At its blind end, a rotary table's worm runs in a bearing pair 180 outside, and this cap holds the outer ring in its lug against an outward thrust of 28 kN. Measured from the lug's outer face, the ring ends 7 inside the 180 bore, a lock nut 130 across turns with the worm up to 15 outside, the worm's end stands out 20, and four M10 threads lie on a circle of 206. The cap works in an oil bath, its room ends 85 beyond the lug's face and 120 from the worm's axis, and eight are needed a year.

Bore, bearing ring and lock nut are all round, so this cap is turned in one piece from C45 bar. A spigot fills the bore down to the bearing, and the land at its end presses on the outer ring alone. Each bearing of the pair may be 0.2 under its width, so a spigot of just 7 could leave a gap of up to 0.4 for the worm to shift in. The spigot is therefore made 8 long; at assembly its end is faced to the ring's measured depth plus 0.03, so that the screws nip the ring. Of the chamfer of 2 at its edge, facing leaves at least 1 to lead it into the bore, and the land ends up 7.5 to 7.9 wide.

Behind the land the cap is hollow, 162 across. That leaves 16 round the lock nut, and the floor lies 24 outside the lug's face, 4 beyond the worm's end.

The thrust goes through a flange 18 thick into four M10 screws: 28 kN / 4 = 7 kN each, or 120 MPa on 58 mm². The crown outside the flange is only 184 across, so the screw heads of 16 clear it by 3. At 34 high the cap uses less than half of its room. Blackening is finish enough for a part that lives in oil.

The model, in build123d:

```python
"""Worm cap."""

import math
from build123d import *

PLAY = 0.04
CLEAR = {4: 4.5, 5: 5.5, 6: 6.6, 8: 9, 10: 11, 12: 13.5, 14: 15.5, 16: 17.5, 20: 22, 24: 26, 30: 33}
COARSE = {5: 5.8, 6: 7, 8: 10}
CAP = {4: (7, 3), 5: (8.5, 4), 6: (10, 5), 8: (13, 6), 10: (16, 8), 12: (18, 10), 14: (21, 12), 16: (24, 14), 20: (30, 17), 24: (36, 19), 30: (45, 22)}
G18 = (9.73, 0.907)
G14 = (13.16, 1.337)
G12 = (20.96, 1.814)
G34 = (26.44, 1.814)
PORT = {G18: (8.8, 10, 5), G14: (11.8, 13, 7), G12: (19, 15, 10), G34: (24.5, 17, 12)}  # ISO 1179 ports: core, depth of the thread; a DIN 906 plug's key
B_7220_PAIR = (100, 180, 68, 2)
WORM_SHOULDER = 385
LUG = (370, 460)
LUG_R = 115
SPIGOT_SPARE = 1  # faced off at assembly, to the outer ring's measured depth plus 0.03
CUT, ADD = Mode.SUBTRACT, Mode.ADD
PX = (1, 0, 0)
PY = (0, 1, 0)
UP = (0, 0, 1)


def at(x, y, z, way=UP, across=None):
    """A place whose z axis points along way, and whose x axis points across."""
    return Plane((x, y, z), x_dir=across or (PY if abs(way[0]) > 0.5 else PX), z_dir=way).location


def circle_of(diameter, count, z=0, start=0, way=UP):
    """Places on a circle, each with its x axis outward."""
    return [Rot(0, 0, start + k * 360 / count) * at(diameter / 2, 0, z, way) for k in range(count)]


class Screws:
    """A screwed joint. Each place lies under a head; the thread begins at grip below it."""

    def __init__(self, d, length, grip, places, coarse=False):
        self.d, self.length, self.grip, self.places = d, length, grip, places
        self.coarse = coarse  # wider holes, where the screws of a sheet stand far apart


class Holes:
    """Like holes. Each place lies at a mouth and points out of it."""

    def __init__(self, d, depth, places, thread=(), seat=()):
        self.d, self.depth, self.places = d, depth, places
        self.thread = thread  # diameter, pitch, depth
        self.seat = seat  # a counterbore above the mouth: diameter, height


def clearance(joint, sunk=0):
    """Clearance holes for a screwed joint, counterbored if sunk."""
    return Holes((COARSE if joint.coarse else CLEAR)[joint.d], joint.grip, joint.places, seat=(CAP[joint.d][0] + (2 if joint.d < 20 else 4), sunk) if sunk else ())


def core_of(thread):
    """Diameter and depth of the hole that a blind thread is tapped in."""
    d, pitch, deep = thread
    return PORT[d, pitch][0] if (d, pitch) in PORT else round(d - pitch, 1), deep + math.ceil(3 * pitch)


def hole_section(holes):
    """Half the section of a hole: counterbore, thread, its core, and the drilling that goes on."""
    steps, top = [(holes.d, holes.depth)], holes.seat[1] if holes.seat else 0
    if holes.thread:
        core = core_of(holes.thread)
        steps = [holes.thread[::2], *[core] * (core[0] > holes.d), *steps]
    points = [(0, top)]
    for d, depth in [(holes.seat[0], 0), *steps] if holes.seat else steps:
        if -depth < points[-1][1]:
            points += [(d / 2, points[-1][1]), (d / 2, -depth)]
    return points + [(0, points[-1][1])]


def drill(*sets):
    forms = [Solid.revolve(outline(Plane.XZ, hole_section(holes)).face(), 360, Axis.Z) for holes in sets]
    add([place * form for holes, form in zip(sets, forms) for place in holes.places], mode=CUT)


def clear(joint, sunk=0):
    drill(clearance(joint, sunk))


def outline(plane, points):
    """A polygon on a plane; a third number on a point rounds that corner."""
    with BuildSketch(plane) as sketch:
        Polygon(*[p[:2] for p in points], align=None)
        for radius in sorted({p[2] for p in points if len(p) > 2 and p[2]}):
            corners = [p[:2] for p in points if p[2:] == (radius,)]
            fillet([v for v in sketch.vertices() if any(math.dist((v.X, v.Y), c) < 1e-4 for c in corners)], radius)
    return sketch.sketch


def turned(points, mode=ADD, axis=Axis.Z):
    """A section of (radius, height) points, revolved about z or y."""
    revolve(outline(Plane.XZ if axis == Axis.Z else Plane.XY, points), axis, mode=mode)


WORM_CAP_SCREWS = Screws(10, 35, 18, circle_of(206, 4, 18, 45))
RING_FACE, RING_LAND = WORM_SHOULDER + B_7220_PAIR[2] - LUG[1], (B_7220_PAIR[1] / 2 - 9, B_7220_PAIR[1] / 2 - PLAY)  # where a cap meets the outer ring

(hollow, spigot), flange = RING_LAND, WORM_CAP_SCREWS.grip
end, lead_in = RING_FACE - SPIGOT_SPARE, 1 + SPIGOT_SPARE  # a chamfer of 1 is left after facing
with BuildPart() as cap:
    turned([(hollow, end), (spigot - lead_in, end), (spigot, end + lead_in), (spigot, 0), (LUG_R - 3, 0), (LUG_R - 3, flange), (92, flange), (92, 32), (90, 34), (0, 34), (0, 24), (hollow, 24)])
    clear(WORM_CAP_SCREWS)

result = cap.part
```
